A drone's water pipe, 17.2 mm outside, lies in three lower clamp halves on the payload tray, and this is the half that closes over it. Each lower half is 19 mm long and 37 wide, ends 0.25 mm below the pipe's axis, and sends up two M4 bolts 13.5 mm either side of that axis; cable plugs hang 32 mm above the axis. The pipe must slide and roll freely until the bolts are pulled up to 2.6 kN each, and one clamp must then hold the 8 N m with which a trailing hose twists the pipe, in bleach spray, on 900 clamps a year.

Friction has to hold the twist. Two bolts press the pipe with 5.2 kN from above and the same from below. At a friction of 0.2 and a radius of 8.6 mm that gives 18 N m, over twice what the hose asks.

For the bolts to press the pipe and not the lower half, the cap's face stops 0.25 mm above the axis, and a gap of 0.5 mm stays between the halves. The bore has the pipe's own 17.2 mm, so it bears all round.

The cap matches the lower half in plan. It rises to 14 mm, which leaves 5.4 mm of metal over the pipe, and nuts 5 mm high on its flat top stay over 10 mm below the plugs. It is milled from 6061-T6, with plain 4.5 mm holes, and anodised.

The part in FreeCAD (millimetres):

```python
"""Pipe cap."""

import FreeCAD as App
import Part
from FreeCAD import Vector

CLAMP_GAP = 0.5
PIPE_D = 17.2
CLAMP_SCREW = 13.5
CLAMP_HALF = 18.5
CLAMP_TOP = 14
CLAMP_WIDTH = 19
CLEAR = {3: 3.4, 4: 4.5, 5: 5.5, 6: 6.6}

CAP_SCREWS = [(0, s * CLAMP_SCREW) for s in (1, -1)]
low = CLAMP_GAP / 2
high = CLAMP_TOP

part = Part.makeBox(CLAMP_WIDTH, 2 * CLAMP_HALF, high - low, Vector(-CLAMP_WIDTH / 2, -CLAMP_HALF, low))
part = part.cut(Part.makeCylinder(PIPE_D / 2, 2 * CLAMP_WIDTH, Vector(-CLAMP_WIDTH, 0, 0), Vector(1, 0, 0)))
for x, y in CAP_SCREWS:
    part = part.cut(Part.makeCylinder(CLEAR[4] / 2, high - low, Vector(x, y, low)))

result = part
Part.show(result)
```
